A finger guard of six wire rings stands in front of an 80 mm fan. This part holds the rings and ties them to two neighbouring corners of the fan; a second piece, turned by 180° in the same plane, takes the other two. That makes 100,000 a year.

Datum: the fan's axis, and the front face of the panel it sits behind (mm).

- Rings: wire 1.3 thick, mean radii 6 to 37 in steps of 6.2, centred 3.2 in front of the panel. They are welded on from the panel's side, each at two places on this part.
- Corner screws: M4, at 35.75 to each side of the axis and 35.75 above it, with heads 7 across that clamp against the panel.
- The two pieces must not touch each other.
- Air must pass freely, and the whole guard may stand out 8 at most.
- Load: its own weight and knocks in handling. Dry indoor air.

One bent wire does the whole job: an eye, a leg along the diagonal, a turn near the axis, and the same again to the other corner. I choose hard-drawn C10C steel, 1.5 mm thick. It welds well to the rings and blocks little air.

The legs run 4.6 mm in front of the panel. That is 1.4 mm from the rings' plane, half of both wires together, so the wires touch at each crossing and can be resistance-welded.

The turn near the axis has a 6 mm radius. A sharp V would run through the axis and hit the second piece; the radius leaves 3.5 mm between them.

Each leg stays straight past the largest ring, then steps down to the panel. These bends have an inside radius of 1.5 mm, one wire, which a bending machine makes without cracks. The eye curls 280° round the screw with a 4.5 mm opening, so the 7 mm head bears on the wire.

Chrome goes on after welding.

CAD program (OpenSCAD, mm):

```openscad
// Guard carrier.

$fn = 96;

FAN_PITCH = 71.5;
CARRIER_WIRE = 1.5;
CARRIER_RISE = 4.6;
APEX_R = 6;
KNEE_R = 2.25;
KNEES = [39.5, 44];
EYE_R = 3;
EYE_ANGLE = 280;

function unit(v) = v / norm(v);

// Points of the arc that rounds one corner in space.
function fillet(before, corner, after, radius) =
    let (
        u = unit(before - corner),
        v = unit(after - corner),
        half = acos(u * v) / 2,
        inward = unit(u + v),
        across = unit(v - u),
        centre = corner + inward * radius / sin(half),
        steps = ceil($fn * (180 - 2 * half) / 360)
    )
    [for (i = [0 : steps])
        let (a = (90 - half) * (2 * i / steps - 1))
        centre + radius * (sin(a) * across - cos(a) * inward)];

// Inner points of a polyline in space, with an arc at each inner corner.
function fillet_polyline(points, radii) =
    [for (i = [0 : len(radii) - 1])
        each fillet(points[i], points[i + 1], points[i + 2], radii[i])];

// The other side's points, in order of travel.
function opposite(points) =
    [for (i = [len(points) - 1 : -1 : 0])
        [-points[i].x, points[i].y, points[i].z]];

// Each ring is the previous one mirrored in the plane midway along the step.
function rings(path, ring, k = 0) =
    k == len(path) - 1 ? [ring] :
    let (
        middle = (path[k] + path[k + 1]) / 2,
        along = unit(path[k + 1] - path[k]),
        next = [for (p = ring) p - 2 * ((p - middle) * along) * along]
    )
    concat([ring], rings(path, next, k + 1));

// Skin over a row of rings, closed by a flat face at each end.
module skin(rows) {
    n = len(rows[0]);
    last = len(rows) - 1;
    polyhedron(
        points = [for (row = rows) each row],
        faces = concat(
            [[for (i = [0 : n - 1]) i]],
            [for (k = [0 : last - 1], i = [0 : n - 1])
                let (j = (i + 1) % n)
                [k * n + i, (k + 1) * n + i, (k + 1) * n + j, k * n + j]],
            [[for (i = [n - 1 : -1 : 0]) last * n + i]]
        ),
        convexity = 6
    );
}

// From eye to eye: each leg runs out along a diagonal, steps down to the panel and curls round its screw.
low = CARRIER_WIRE / 2;
diagonal = unit([1, 1, 0]);
screw = [FAN_PITCH / 2, FAN_PITCH / 2, low];
knee = diagonal * KNEES[0] + [0, 0, CARRIER_RISE];
heel = diagonal * KNEES[1] + [0, 0, low];
entry = 135 + asin(EYE_R / norm(screw - heel));
eye_steps = ceil($fn * EYE_ANGLE / 360);
eye = [for (i = [0 : eye_steps])
    let (a = entry - EYE_ANGLE * (1 - i / eye_steps))
    screw + EYE_R * [cos(a), sin(a), 0]];

right = [eye[eye_steps], heel, knee];
legs = fillet_polyline(
    concat(right, [[0, 0, CARRIER_RISE]], opposite(right)),
    [KNEE_R, KNEE_R, APEX_R, KNEE_R, KNEE_R]
);
path = concat(eye, legs, opposite(eye));

// Wire section at the free end of the right eye.
eye_end = entry - EYE_ANGLE;
section = [for (i = [0 : $fn - 1])
    let (a = 360 * i / $fn)
    screw
        + (EYE_R + CARRIER_WIRE / 2 * cos(a)) * [cos(eye_end), sin(eye_end), 0]
        - [0, 0, CARRIER_WIRE / 2 * sin(a)]];

skin(rings(path, section));
```
